Frame that keeps motor and rotor shaft in mesh in one arm of a small drone. Datum: rotor axis, z = 0 on the lower shell's supports; "inboard" is toward the drone's centre.

- Motor: 7 mm can, 20 mm long, axis 14.2 inboard, front face down at z 1. It goes in from above with a 5.3 mm pinion on its shaft, and must not turn under 3.9 mN m, warm or damp.
- Bushes: two, 3.04 mm bodies 1.6 long, knurled to bite in the nylon, 4 mm flanges resting at z 0 and z 19.6.
- Pegs: 1.4 mm, 1.5 high, 8.8 inboard, 10.9 to each side. The drive stands on them by itself during assembly.
- Clamping: 2.9 mm bosses press at z 1, 13 inboard, 7.6 to each side; 1.4 mm screws pass.
- Upper shell: a 4.6 mm bore steadies the shaft's bearing from z 18.2 up.
- Gear, 12.25 mm radius, turns below z -0.4.
- Rotor lift 0.53 N; up to 10 N sideways on the upper bush.

Both axes sit in one moulding, so a single tool sets the 14.2 mm. Nylon is tough enough for press fits all round.

A 1 mm deck joins a short sleeve for the motor to a tall tube for the shaft, whose top the upper shell steadies against side pushes, and a 0.7 mm rib, up to 6 mm high, stiffens the link. Moisture and warmth loosen a plain press fit in nylon, so the sleeve is bored 7.1 mm and has four crush ribs that bite 0.2 mm on the can's diameter over 7 mm of its length. A 5.7 mm hole in the deck lets the pinion through.

The tube is 4.4 mm across at its top. It has a 3 mm seat for a bush at each end and a slightly narrower, tapered bore between, where two core pins meet half way.

Two hexagonal eyes, 1.34 mm across flats, are pushed on the 1.4 mm pegs. They grip on six narrow lines, which takes little force. Two clear holes let the screws through to the bosses.

CAD program (FreeCAD, mm):

```python
"""Carrier. Holds motor and rotor shaft at the gears' centre distance. The rotor is on the z axis, the deck on z = 0."""

import math
import FreeCAD as App
import Part
from FreeCAD import Vector

ROTOR_U = 111
PIN_DRAFT = 0.6  # bosses, ribs and cores
CLEAR_D = 1.6
POD_SCREW_U = 98
POD_SCREW_V = 7.6
MODULE = 0.4
PINION_TEETH = 11
WHEEL_TEETH = 60
CENTRES = MODULE * (PINION_TEETH + WHEEL_TEETH) / 2
PINION_TIP_D = 5.3
CORELESS_MOTOR_D = 7  # can diameter
PRESS = 0.04
BORE_LEAD = 0.3
DECK_Z, DECK_T, EAR_D, MOTOR_GRIP = 65, 1, 4.6, 7
PEG_U = 102.2
PEG_V = 10.9
PEG_EYE_D = 2.8
PEG_HEX = 1.34
TUBE_D, TUBE_TOP_Z, CARRIER_WALL, CARRIER_RIB_H = 4.4, 84.6, 0.7, 6
MOTOR_BORE_D, MOTOR_RIB_D, MOTOR_RIB_COUNT = 7.1, 0.7, 4
MOTOR_BITE = 0.2  # of the crush ribs, on the diameter: they still grip when the nylon is damp and the motor warm
BUSH_SEAT_D = 3
BUSH_L = 1.6


def tan(degrees):
    return math.tan(math.radians(degrees))


def post(d, z0, z1, draft=PIN_DRAFT):
    """A round boss or core pin, d across at z0, that narrows toward z1 (or widens, with a negative draft)."""
    base, way = Vector(0, 0, z0), Vector(0, 0, 1 if z1 > z0 else -1)
    high = abs(z1 - z0)
    if draft:
        return Part.makeCone(d / 2, d / 2 - high * tan(draft), high, base, way)
    return Part.makeCylinder(d / 2, high, base, way)


def pad(length, width, z0, z1, draft=PIN_DRAFT):
    """The same with a rectangular section."""
    less = abs(z1 - z0) * tan(draft)
    sections = []
    for z, inset in ((z0, 0), (z1, less)):
        x, y = length / 2 - inset, width / 2 - inset
        corners = [Vector(-x, -y, z), Vector(x, -y, z), Vector(x, y, z), Vector(-x, y, z)]
        sections.append(Part.makePolygon(corners + corners[:1]))
    return Part.makeLoft(sections, True, True)


def slot(start, end, d):
    """A deck-thick plate with round ends, d wide, from one end's centre to the other's."""
    along = (end - start).normalize() * (d / 2)
    across = Vector(-along.y, along.x, 0)
    outline = Part.Wire([
        Part.LineSegment(start - across, end - across).toShape(),
        Part.Arc(end - across, end + along, end + across).toShape(),
        Part.LineSegment(end + across, start + across).toShape(),
        Part.Arc(start + across, start - along, start - across).toShape(),
    ])
    return Part.Face(outline).extrude(Vector(0, 0, DECK_T))


top, ear_x, eye_x = TUBE_TOP_Z - DECK_Z, POD_SCREW_U - ROTOR_U, PEG_U - ROTOR_U
sleeve_d = MOTOR_BORE_D + 2 * CARRIER_WALL + 0.1
motor = Vector(-CENTRES, 0, 0)

# deck
deck = Part.makeBox(CENTRES, TUBE_D, DECK_T, Vector(-CENTRES, -TUBE_D / 2, 0))
deck = deck.fuse(slot(Vector(ear_x, -POD_SCREW_V, 0), Vector(ear_x, POD_SCREW_V, 0), EAR_D))
for side in (-1, 1):
    deck = deck.fuse(slot(Vector(ear_x, side * POD_SCREW_V, 0), Vector(eye_x, side * PEG_V, 0), PEG_EYE_D))
deck = deck.removeSplitter()
hex_r = PEG_HEX / 2 / math.cos(math.pi / 6)
for y in (PEG_V, -PEG_V):
    corners = [
        Vector(eye_x + hex_r * math.cos(math.radians(a)), y + hex_r * math.sin(math.radians(a)), -1)
        for a in range(0, 360, 60)
    ]
    hexagon = Part.Face(Part.makePolygon(corners + corners[:1]))
    deck = deck.cut(hexagon.extrude(Vector(0, 0, DECK_T + 2)))

# rotor tube, motor sleeve and the rib between them
carrier = deck.fuse(post(TUBE_D, top, 0, -PIN_DRAFT))
carrier = carrier.fuse(post(sleeve_d, MOTOR_GRIP + DECK_T, 0, -PIN_DRAFT).translated(motor))
rib = pad(CENTRES - 5, CARRIER_WALL, CARRIER_RIB_H, 0.5, -PIN_DRAFT)
carrier = carrier.fuse(rib.translated(Vector(1.2 - CENTRES / 2, 0, 0))).removeSplitter()

# motor bore
carrier = carrier.cut(post(MOTOR_BORE_D, DECK_T, top, -PIN_DRAFT).translated(motor))
rib_r = (CORELESS_MOTOR_D - MOTOR_BITE + MOTOR_RIB_D) / 2
for i in range(MOTOR_RIB_COUNT):  # straight crush ribs grip the can
    angle = math.radians(45 + i * 360 / MOTOR_RIB_COUNT)
    place = motor + Vector(rib_r * math.cos(angle), rib_r * math.sin(angle), 0)
    carrier = carrier.fuse(post(MOTOR_RIB_D, DECK_T, DECK_T + MOTOR_GRIP, 0).translated(place))
carrier = carrier.removeSplitter()
lead = post(CORELESS_MOTOR_D - MOTOR_BITE - PRESS, DECK_T + MOTOR_GRIP - BORE_LEAD, DECK_T + MOTOR_GRIP, -45)
carrier = carrier.cut(lead.translated(motor))
carrier = carrier.cut(post(PINION_TIP_D + 0.4, -1, DECK_T + 1, 0).translated(motor))

# screw holes
for y in (POD_SCREW_V, -POD_SCREW_V):
    carrier = carrier.cut(post(CLEAR_D, -1, DECK_T + 1, 0).translated(Vector(ear_x, y, 0)))

# bush seats and the bore between them
for end, way in ((0, 1), (top, -1)):
    carrier = carrier.cut(post(BUSH_SEAT_D, end, end + way * (BUSH_L + 0.2), 0))
    carrier = carrier.cut(post(BUSH_SEAT_D - 0.2, end, top / 2))

result = carrier
Part.show(result)
```
